Your part carries the propeller shaft of a small indoor airplane in its nylon motor mount. Take the mount's front face as zero and measure aft.

- The mount has two plates, at 0 to 1.2 mm and 5.8 to 7.0 mm, each with a 2.33 mm bore. The part goes in from behind, where the mouth of the bore has a 0.3 mm chamfer.
- The steel shaft is 1.5 mm. The bearing face of its 2.4 mm head lies at 9.2 mm. The rear face of a gear hub, 3.4 mm in diameter, lies at -1.45 mm.
- A knurled shaft end with 1.5 mm crests has to pass through.

The shaft turns at about 5,400 rpm. The propeller pulls forward with 0.25 N, and the gear pushes sideways with up to 0.8 N. A hit on the nose can push aft with up to 8 N. The mount gets warm and swells in damp air. Quantity: 5,000 a year.

A 1.5 mm shaft at 5,400 rpm slides at 0.42 m/s under less than a newton. That suits a plain bearing, and free-cutting brass turns well at this size.

The bore is 1.55 mm, which gives the shaft 0.05 mm and lets the knurl through. Head and gear hub stand 10.65 mm apart. I make the bush 10.5 mm long, so 0.15 mm of end play remains.

The body is 2.4 mm, 0.07 mm over the seats, to keep some grip when the nylon is warm and damp. A 0.2 mm chamfer starts it into the first plate. Behind the mount a 3.2 mm flange fills the 2.2 mm up to the shaft's head, so the propeller's pull goes from head to flange to mount and does not rely on the press. The chamfered mouth is 2.93 mm across, which leaves the flange a ring 0.135 mm wide to bear on. That is 1.3 mm², and 0.25 N puts only 0.2 MPa on it.

A hit on the nose pushes the other way, and there only the press fit holds. The push-out force needs a test against 8 N.

Bore and outside are cut in one chucking, which keeps them true. The thrust face is faced in a second.

The part in build123d (millimetres):

```python
"""Shaft bush. z runs aft from its front end, which lies 1.3 mm ahead of the mount's front face."""

from build123d import *

CLOSE = 0.05  # play of a shaft, hinge pin or link in its drilled hole
LEAD_IN = 0.2  # chamfer or step at an outer edge
SHAFT_D = 1.5
BUSH_D = 2.4
BUSH_BORE = SHAFT_D + CLOSE
BUSH_L = 10.5
BUSH_FLANGE = 3.2
BUSH_FLANGE_L = 2.2
ON_BASE = (Align.CENTER, Align.CENTER, Align.MIN)


def rod(d, start, end, mode=Mode.ADD, d_end=None):
    """A round bar or bore between two points, in the part being built."""
    run = Vector(end) - Vector(start)
    with Locations(Plane(start, z_dir=run)):
        if d_end:
            Cone(d / 2, d_end / 2, run.length, align=ON_BASE, mode=mode)
        else:
            Cylinder(d / 2, run.length, align=ON_BASE, mode=mode)


with BuildPart() as bush:
    rod(BUSH_D, (0, 0, 0), (0, 0, BUSH_L))
    rod(BUSH_FLANGE, (0, 0, BUSH_L - BUSH_FLANGE_L), (0, 0, BUSH_L))
    chamfer(bush.edges().sort_by(Axis.Z)[0], LEAD_IN)
    Hole(BUSH_BORE / 2)

result = bush.part
```
